Slung under a spraying drone, this tank holds 16 litres of pesticide or fertiliser and carries a 6 kg battery. Take the centre of its four M6 hanger bolts, 2 mm below the brackets, as datum: the bolts stand at x ±156, y ±72 mm, and have 8 mm spacers, 24 mm long, between washers 22 mm wide and 2 mm thick. Landing legs of 20 mm tube at y ±72 pass 188 mm out at this level and lean inward by 20° going up. A battery plate 206 mm wide lies 63 mm up, on two M5 screws at y -146 and 105, with straps passing under it; the body begins 188 mm up. A 120 mm filler neck goes at the nose and a 40 mm outlet neck at the lowest point, at least 160 mm above the skids' ground, which is 305 mm down. A pump (four M4, 60 x 80 mm) and a radar (six M4, in pairs 72, 84 and 72 mm wide, 24 mm apart) fix to the tail. Manoeuvres reach 2.4 g. Volume: 3,000 a year.

HDPE resists the chemicals and can be welded. Blow moulding would thin the wall in so squat and deeply recessed a shape, so the tank is rotationally moulded with an even 3 mm wall. Threads from that process scatter too much, so 114 and 38 mm holes are sawn for separate necks.

A 25 mm thick ledge in each flank takes the hanger bolts, which squeeze it by 1 mm onto their spacers. Each bolt carries about 140 N at 2.4 g. The 14 mm holes leave 3 mm round the spacers across the tank. Fore and aft about 1 mm remains, as the holes lean by 10° with the mould's opening. Both cover 1% of shrinkage scatter.

Bearers 5 mm high carry the battery plate and leave room for the straps. Screws go into inserts in closed, blind sockets, so no fixing can leak. The volume is to be checked by filling.

The model, in CadQuery:

```python
"""Tank. Built about its filler neck, which is z.

The origin is the neck's seat, 194 mm toward the nose (+y) and 56 mm up from the hanger bolts' datum; z leans by 10° toward the nose.
"""

import cadquery as cq
from math import hypot, radians, tan

LEAD_IN = 0.5
SKID_X = 294
LEG_Y = 72
LEAN = 20
CUSHION_D = 30
SKID_Z = CUSHION_D / 2
TANK_WALL, TANK_EDGE, TANK_LIP = 3, 7, 2.8
TANK_W, TANK_TOP, TANK_DECK, TANK_SUMP = 172.5, 384, 368, 182
TANK_FACETS = [
    [(0, -220, 279), (99, -220, 279), (0, -187, 360)],
    [(0, -187, 360), (99, -187, 360), (0, -166, TANK_TOP)],
    [(133, -220, 279), (TANK_W, -168, 279), (TANK_W, -168, 309)],
    [(146, -200, 331), (TANK_W, -168, 312), (147, -150, TANK_TOP)],
    [(114, -220, 259), (TANK_W, -168, 273), (133, -220, 268)],
    [(0, -220, 259), (0, -30, TANK_SUMP), (99, -220, 259)],
    [(TANK_W, 0, 262), (44, 0, TANK_SUMP), (TANK_W, 99, 262)],
    [(0, 265, 298), (99, 265, 298), (0, 50, TANK_SUMP)],
    [(TANK_W, 90, 264), (40, 28, TANK_SUMP), (40, 265, 300)],
    [(TANK_W, 130, 279), (66, 240, 279), (66, 240, 309)],
    [(80, 216, 279), (28, 265, 279), (28, 265, 309)],
    [(TANK_W, 130, 298), (72, 234, 340), (118, 130, TANK_TOP)],
]
TANK_Y, SHOULDER_X = (-220, 265), 125.5
TANK_FLANK = 14  # from the legs' axes
LEDGE_Z, LEDGE_T, LEDGE_X, LEDGE_Y = 305, 25, 141, 94  # the ledge in each flank, by which the tank hangs
HANG_X = 156
HANG_HOLE = 14
STRAP_ROOM, STRAP_ROWS, STRAP_X, STRAP_SLOT = 5, (-101, -12, 77), (77, 87), (36, 4)
FILLER_TILT, FILLER_SEAT = 10, (0, 194, 361)
FILLER_HOLE, OUTLET_HOLE = 114, 38
PAD_DEPTH, PAD_POINTS = 3, [(s * x, y) for s in (-1, 1) for x, y in ((36, 12), (42, 36), (36, 60))]
PUMP_DEPTH, PUMP_POINTS = 5, [(x, y) for x in (30, 90) for y in (-40, 40)]  # the pump's seat, under the tail
TANK_INSERTS = {4: (10, 5.4), 5: (10, 7)}  # length and socket
SOCKET_SPARE, SOCKET_END_R = 2.5, 2  # room for the chips under each insert
PLATE_W = 206
PLATE_Y = (-137, 113)
PLATE_SCREWS = (-146, 105)


def rect(x0, x1, y0, y1):
    return [(x0, y0), (x1, y0), (x1, y1), (x0, y1)]


def both_sides(half):
    return half + [(-x, y) for x, y in reversed(half) if x]


def inset(points, by):
    """An anticlockwise outline moved inward, by one distance or by one for each edge."""
    lines = []
    for k, ((x0, y0), (x1, y1)) in enumerate(zip(points, points[1:] + points[:1])):
        length = hypot(x1 - x0, y1 - y0)
        a, b = (y0 - y1) / length, (x1 - x0) / length
        lines.append((a, b, a * x0 + b * y0 + (by[k] if isinstance(by, list) else by)))
    return [((c * e - b * f) / (a * e - b * d), (a * f - c * d) / (a * e - b * d))
            for (a, b, c), (d, e, f) in zip(lines[-1:] + lines[:-1], lines)]


def stack(*levels):
    """A flat-faceted solid through (z, outline) levels whose edges are parallel."""
    rings = [[(x, y, z) for x, y in points] for z, points in sorted(levels)]
    loops = [rings[0][::-1], rings[-1]]
    for low, high in zip(rings, rings[1:]):
        loops += [[low[k - 1], low[k], high[k], high[k - 1]] for k in range(len(low))]
    faces = [cq.Face.makeFromWires(cq.Wire.makePolygon(loop, close=True)) for loop in loops]
    return cq.Solid.makeSolid(cq.Shell.makeShell(faces))


def prism(points, z0, z1, draft):
    """An outline at z0 that narrows toward z1."""
    return stack((z0, points), (z1, inset(points, abs(z1 - z0) * tan(radians(draft)))))


def facet(a, b, c):
    a, b, c = cq.Vector(a), cq.Vector(b), cq.Vector(c)
    return cq.Plane(a, b - a, (b - a).cross(c - a))


def turned(angle):
    return cq.Location((0, 0, 0), (0, 0, 1), angle)


GEAR = cq.Plane(cq.Location((SKID_X, 0, SKID_Z), (0, 1, 0), -LEAN))  # z up the legs, x outward
FILLER = cq.Location(FILLER_SEAT, (1, 0, 0), -FILLER_TILT)
OUTLET = cq.Location((0, 0, TANK_SUMP), (1, 0, 0), 180)

TANK_PAD, PUMP_PAD = cq.Location(facet(*TANK_FACETS[0])), cq.Location(facet(*TANK_FACETS[5]))
PAD_INSERTS = [TANK_PAD * cq.Location((x, y, -PAD_DEPTH)) for x, y in PAD_POINTS]
PUMP_INSERTS = [PUMP_PAD * cq.Location((x, y, -PUMP_DEPTH)) for x, y in PUMP_POINTS]
PLATE_INSERTS = [cq.Location((0, y, TANK_DECK)) for y in PLATE_SCREWS]
SHOULDER_INSERTS = [cq.Location((s * SHOULDER_X, y, TANK_TOP)) for s in (1, -1) for y in (-77, 77)]
NOSE_INSERTS = [FILLER * cq.Location((s * 60, -52, 0)) for s in (1, -1)]
HANGERS = [turned(a) * cq.Location((HANG_X, s * LEG_Y, LEDGE_Z)) for a in (0, 180) for s in (-1, 1)]


def insert_socket(d, wall):
    """The blind socket that a core pin leaves for an insert, or with a wall the closed boss that the melt forms round that pin."""
    length, socket = TANK_INSERTS[d]
    r, depth = socket / 2 + wall, length + SOCKET_SPARE + wall
    mouth = [(r, -wall - 1), (r + 1.1, 0.1 - wall), (0, 0.1 - wall)] if wall else [(r, -LEAD_IN), (r + LEAD_IN, 0), (0, 0)]
    return (
        cq.Workplane("XZ")
        .polyline([(0, -depth), (r, -depth), *mouth])
        .close()
        .revolve(360, (0, 0, 0), (0, 1, 0))
        .faces("<Z")
        .edges("%CIRCLE")
        .fillet(SOCKET_END_R + wall)
        .val()
    )


def cut_hollow(form, hollow, lip):
    """Cut a hollow and round the rim where it breaks through the surface."""
    skin = hollow.Shells()[0]
    old_edges = cq.Compound.makeCompound(form.edges().vals() + hollow.Edges())

    def on_rim(edge):
        middle = cq.Vertex.makeVertex(*edge.positionAt(0.5).toTuple())
        return skin.distance(middle) < 0.01 and old_edges.distance(middle) > 0.001

    return form.cut(hollow).edges().filter(on_rim).fillet(lip)


def tank_form(wall):
    """The tank's outside, or with a wall its inside, upright: x and y from the hanger bolts' centre, z from the skids' ground."""
    def recess(floor, depth, lean, top=12):
        """A hollow from z = -depth upward, whose sides lean by one angle, or each by its own."""
        leans = lean if isinstance(lean, list) else [lean] * len(floor)
        low = inset(floor, [-wall * tan(radians(45 - a / 2)) for a in leans])
        hollow = stack((-depth - wall, low), (top, inset(low, [-(top + depth + wall) * tan(radians(a)) for a in leans])))
        return hollow.fillet(4 + wall, [e for e in hollow.Edges() if e.Center().z < top - 1])

    def bearer(y0, y1):
        """A bar across the battery bed, on which the plate lies."""
        bar = prism(inset(rect(-STRAP_X[1], STRAP_X[1], y0, y1), wall * tan(radians(22.5))), -wall, -wall - STRAP_ROOM - 1, -45)
        bar = bar.fillet(4 - wall, [e for e in bar.Edges() if e.Center().z > -wall - STRAP_ROOM])
        return bar.moved(cq.Location((0, 0, TANK_DECK)))

    core = cq.Workplane(obj=prism(inset(rect(-TANK_W, TANK_W, *TANK_Y), TANK_EDGE), TANK_SUMP + TANK_EDGE, TANK_TOP - TANK_EDGE, 0))
    flank = cq.Plane(GEAR.toWorldCoords((-TANK_FLANK, 0, 0)), GEAR.yDir, GEAR.xDir)
    for plane in [*(facet(*points) for points in TANK_FACETS), flank]:
        o, n = plane.origin, plane.zDir
        for s in (1, -1) if abs(n.x) > 0.01 else (1,):
            side = cq.Plane((s * o.x, o.y, o.z), normal=(s * n.x, n.y, n.z))
            core = core.cut(cq.Workplane(side).workplane(offset=-TANK_EDGE).rect(1500, 1500).extrude(1000))
    # The outer skin of a shell round the core has all its edges rounded
    shells = core.solids().val().shell([], TANK_EDGE - wall).Shells()
    form = cq.Workplane(obj=cq.Solid.makeSolid(max(shells, key=lambda shell: shell.BoundingBox().DiagonalLength)))

    top, bed = cq.Location((0, 0, TANK_TOP)), PLATE_W / 2 + 1
    ledge = recess(rect(LEDGE_X, 200, -LEDGE_Y, LEDGE_Y), TANK_TOP - LEDGE_Z, [18, 2, 18, 2])
    slot = recess(rect(-3.3, 3.3, 8, 60), 5, 20)
    washer_seat = recess(rect(-17, 40, -17, 17), 0, 15, 50)
    hollows = [
        recess(rect(-200, 200, -90, 110), 0, 45, 50).moved(FILLER),  # filler deck
        *(ledge.moved(turned(a) * top) for a in (0, 180)),  # ledges
        recess(rect(-200, 200, -46, -16), 10, 50).moved(top),  # saddles in the shoulders
        recess(rect(-bed, bed, -220, PLATE_Y[1] + 8), TANK_TOP - TANK_DECK + STRAP_ROOM, 25).moved(top),  # battery bed
        recess(both_sides([(70, -45), (44, 71)]), PAD_DEPTH, 55).moved(TANK_PAD),  # radar pad
        recess(rect(-30, 110, -62, 62), PUMP_DEPTH, 55).moved(PUMP_PAD),  # pump seat
        *(slot.moved(cq.Location((s * SHOULDER_X, 0, TANK_TOP))) for s in (1, -1)),  # slots in the shoulders
        *(washer_seat.moved(place * cq.Location((0, 0, -LEDGE_T), (1, 0, 0), 180)) for place in HANGERS),  # washer seats
    ]
    for hollow in hollows:
        form = cut_hollow(form, hollow, TANK_LIP - wall / 2)

    # The straps pass between the bearers, and the bed drains past their ends to the tail
    ends = [PLATE_SCREWS[0] - 12, *(y + s * (STRAP_SLOT[0] / 2 + STRAP_ROOM) for y in STRAP_ROWS for s in (-1, 1)), PLATE_Y[1] + 14]
    for y0, y1 in zip(ends[::2], ends[1::2]):
        form = form.union(bearer(min(y0, PLATE_SCREWS[1] - 11), y1))

    # The hanger holes lean with the filler's axis, along which the mould opens
    r, half = HANG_HOLE / 2 + wall, LEDGE_T / 2 - wall
    rings = [(r + 2, half + 1), (r + 0.2, half - 0.8), (r, 0), (r + 0.2, 0.8 - half), (r + 2, -half - 1)]
    tunnel = cq.Solid.makeLoft(
        [cq.Wire.makeCircle(size, cq.Vector(0, z * tan(radians(FILLER_TILT)), z - LEDGE_T / 2), cq.Vector(0, 0, 1)) for size, z in rings],
        True,
    )
    for place in HANGERS:
        form = form.cut(tunnel.moved(cq.Location(place.toTuple()[0])))

    for places, d in ((PAD_INSERTS + PUMP_INSERTS, 4), (PLATE_INSERTS + SHOULDER_INSERTS + NOSE_INSERTS, 5)):
        socket = insert_socket(d, wall)
        for place in places:
            form = form.cut(socket.moved(place))
    return form


tank = tank_form(0).cut(tank_form(TANK_WALL))
for place, hole in ((FILLER, FILLER_HOLE), (OUTLET, OUTLET_HOLE)):
    opening = cq.Workplane("XY", origin=(0, 0, -TANK_WALL - 1)).circle((hole - 0.05) / 2).extrude(TANK_WALL + 2)
    tank = tank.cut(opening.val().moved(place))

result = cq.Workplane(obj=tank.val().moved(FILLER.inverse))
```
